We need the bottom of an upright oil mist separator. It closes the can, collects the caught oil, and passes the can's weight and any side load into the inlet pipe.

Take its outer face as datum. The shell is 336 mm inside, and its lower edge is 3 above the datum. The inlet pipe, 88.9 outside, passes through the centre. A drain stub comes up from below with its axis 136 from the centre. Its locating spigot is 15 across and will be made to end flush with your inner face, so that oil runs out by itself. All three joints must be gas-tight.

The leak test is at 0.05 MPa, without yielding. Separately, 300 N may push sideways on the outlet, 577 above the datum. Inside there is air, water vapour and mineral oil at 5 to 80 C. The yearly number is 600.

A flat disc does this job without a forming tool, which suits 600 a year. It is laser cut from 6 mm S235 plate, welded in, and powder coated with the can.

Thickness comes from the leak test. Taking twice a solid plate's stress to allow for the central hole, 2.48 x 0.05 x 168² / 6² = 97 MPa. The same sum for 4 mm gives 219, which leaves next to nothing below the yield of 235. The side load brings 300 x 577 = 173 Nm, which the floor has to carry from shell to pipe.

The disc is 335.6 across, 0.4 smaller than the shell's bore. Half its thickness stands inside the shell and half below it, which leaves an open corner for the weld.

The central hole is 89.3, with 0.4 of play on the pipe. The drain hole is 15.25, so the spigot drops in and holds the stub in place for welding.

The model, in FreeCAD:

```python
"""Floor."""

import FreeCAD as App
import Part
from FreeCAD import Vector

PLATE_T = 6
WELD_PLAY = 0.4
SHELL_D = 340
SHELL_T = 2
FLOOR_D = SHELL_D - 2 * SHELL_T - WELD_PLAY
PIPE_D = 88.9
PIPE_HOLE = PIPE_D + WELD_PLAY
SPIGOT_HOLE = 15.25
DRAIN_R = 136

floor = Part.makeCylinder(FLOOR_D / 2, PLATE_T)
bore = Part.makeCylinder(PIPE_HOLE / 2, PLATE_T)
drain = Part.makeCylinder(SPIGOT_HOLE / 2, PLATE_T, Vector(DRAIN_R, 0, 0))

result = floor.cut([bore, drain])
Part.show(result)
```
